Under the rear edge of a pool robot's lid, a rocking latch lies in seats that are open downward, and this part has to keep it there, carry its return spring and stop its swing at 11.4 degrees. With x across, y rearward from the latch's pivot line and z up from the flat undersides of the lid's bosses, the 4 mm pivot pins lie at z 2.1, x 29 to 35 on both sides; the two screw bosses are at x ±39.5, y -9, with ribs of the same height running 12 mm forward from them. The coil spring, 6 mm across, stands at x 0, y -13 from z -6.1 to 3.4 and pushes with 4 to 7 N; the latch's front arm comes down to z 0 when open, and its hooks hang at x 9 to 19 from y -1 rearward. They catch under a keeper on the shell, so a pull on the closed lid presses the pins down onto this part. Wet use, 30,000 a year.

A single flat plate can do all three jobs, because the pins, the bosses and the open latch's arm all meet the same level. I mould it in acetal. The latch's pins are acetal too, a pair that wears and squeaks when it runs dry under load, but here they only rock 11.4 degrees by hand, under light load, and need no grease.

The plate is 2.5 mm thick and passes 0.1 mm under the pins. It is U-shaped: two lobes reach back under the pins, while the middle stops 6.5 mm ahead of the pivot line, so the hooks can swing. Its top face is the stop for the latch's arm.

The pins press down 9 mm behind the screws and would tip the plate. It therefore runs forward under the lid's ribs, which act as heels and take the tilt.

The spring needs more depth than the plate has, so a cup hangs below it, 11.5 mm across with a 2 mm floor. Its bore is 7.8 mm at the mouth, which lets the 6 mm spring lean as the latch rocks. Two small screws hold the part.

The model, in CadQuery:

```python
"""Latch retainer, in the robot's coordinates: the latch's pivot line is at y 331, and the undersides of the lid's bosses are at z 208.6."""

import math
import cadquery as cq

WALL = 2.5
SMALL_CLEAR = 3.4
LATCH_AT = (331, 210.7)
LATCH_HALF = 29
LATCH_SCREWS = ((-39.5, 322), (39.5, 322))
RETAINER_TOP = 208.6
SPRING_Y = 318
SPRING_Z = (202.5, 212)
SPRING_D = 6


def slope(angle):
    return math.tan(math.radians(angle))


def post(x, y, root, tip, d, draft=0.6):
    """A boss or cored hole of diameter d at its root, drafted toward its tip."""
    long = abs(tip - root)
    return cq.Workplane(
        obj=cq.Solid.makeCone(
            d / 2, d / 2 - long * slope(draft), long, cq.Vector(x, y, root), cq.Vector(0, 0, tip - root)
        )
    )


low, x, y = RETAINER_TOP - WALL, LATCH_SCREWS[1][0] + 5, LATCH_SCREWS[1][1] - 12.5

plate = (
    cq.Workplane("XY", origin=(0, y, low))
    .box(2 * x, LATCH_AT[0] + 5 - y, WALL, centered=(True, False, False))
    .edges("|Z")
    .fillet(3)
)
notch = (
    cq.Workplane("XY", origin=(0, SPRING_Y + 6.5, low - 1))
    .box(2 * (LATCH_HALF + 0.8), 20, WALL + 2, centered=(True, False, False))
    .edges("|Z and <Y")
    .fillet(2)
)

result = (
    plate.cut(notch)
    .faces(">Z")
    .workplane(origin=(0, 0, RETAINER_TOP))
    .pushPoints(LATCH_SCREWS)
    .hole(SMALL_CLEAR)
    .union(post(0, SPRING_Y, low, SPRING_Z[0] - 2, SPRING_D + 5.5))
    .cut(post(0, SPRING_Y, RETAINER_TOP, SPRING_Z[0], SPRING_D + 1.8, 6))
)
```
